- A closed steel compressor capsule of about 60 kg is lowered into its cabinet by a hoist. This part is where the hook takes hold.
- Datum: the crown of the capsule's domed top, on its upright axis. The dome is mild steel, 5 thick, with an outside radius of 165. The centre of mass lies close to the axis.
- Free space: 25 round the axis, and 47 above the crown, where a bracket passes later.
- Load: 60 × 9.81 = 590 N, straight up, with jerks from the hoist. The capsule must hang upright.
- The part stays on the capsule for life, at up to about 85 °C, and must not open the gas-tight wall.
- Slings and hands touch it.
- 1,200 a year.

The lug must carry 590 N on the capsule's axis without a hole in the dome, so it is a flat plate welded upright on the crown. Mild steel S235 welds well to the dome. It is laser cut.

The plate is 5 thick, like the wall under it, and 40 wide. Its foot is cut to the dome's radius of 165, so it sits without a gap along the weld. The top is a half round about the eye, 40 above the crown, which leaves 7 under the bracket.

The eye is 20 across, with its centre 20 up. Beside it stand 10 mm of steel on each side: 590 / (2 × 10 × 5) = 5.9 MPa. Even a jerk of several times the weight is harmless.

With the eye on the axis, the capsule hangs upright. The lug is tumbled, so its edges don't cut hands or a slack sling that brushes them, and it is painted with the capsule. Tumbling rounds them by some tenths of a millimetre only, which can still cut a textile sling under load: a hook or shackle goes through the eye, never the sling itself.

The part in FreeCAD (millimetres):

```python
"""Lifting lug. Lies flat, y is up on the capsule. The origin is level with the dome's crown, on one face: the plate's middle, z = 2.5, stands on the capsule's axis."""

import math

import FreeCAD as App
import Part
from FreeCAD import Vector

CAP_CROWN = 165
LUG_WIDE, LUG_HIGH, LUG_T, LUG_EYE = 40, 20, 5, 20

half = LUG_WIDE / 2
foot = math.sqrt(CAP_CROWN**2 - half**2) - CAP_CROWN  # where the sides meet the crown

foot_left = Vector(-half, foot, 0)
foot_right = Vector(half, foot, 0)
top_left = Vector(-half, LUG_HIGH, 0)
top_right = Vector(half, LUG_HIGH, 0)

outline = Part.Wire([
    Part.Arc(foot_left, Vector(0, 0, 0), foot_right).toShape(),
    Part.LineSegment(foot_right, top_right).toShape(),
    Part.Arc(top_right, Vector(0, LUG_HIGH + half, 0), top_left).toShape(),
    Part.LineSegment(top_left, foot_left).toShape(),
])
lug = Part.Face(outline).extrude(Vector(0, 0, LUG_T))
eye = Part.makeCylinder(LUG_EYE / 2, LUG_T + 2, Vector(0, LUG_HIGH, -1))

result = lug.cut(eye)
Part.show(result)
```
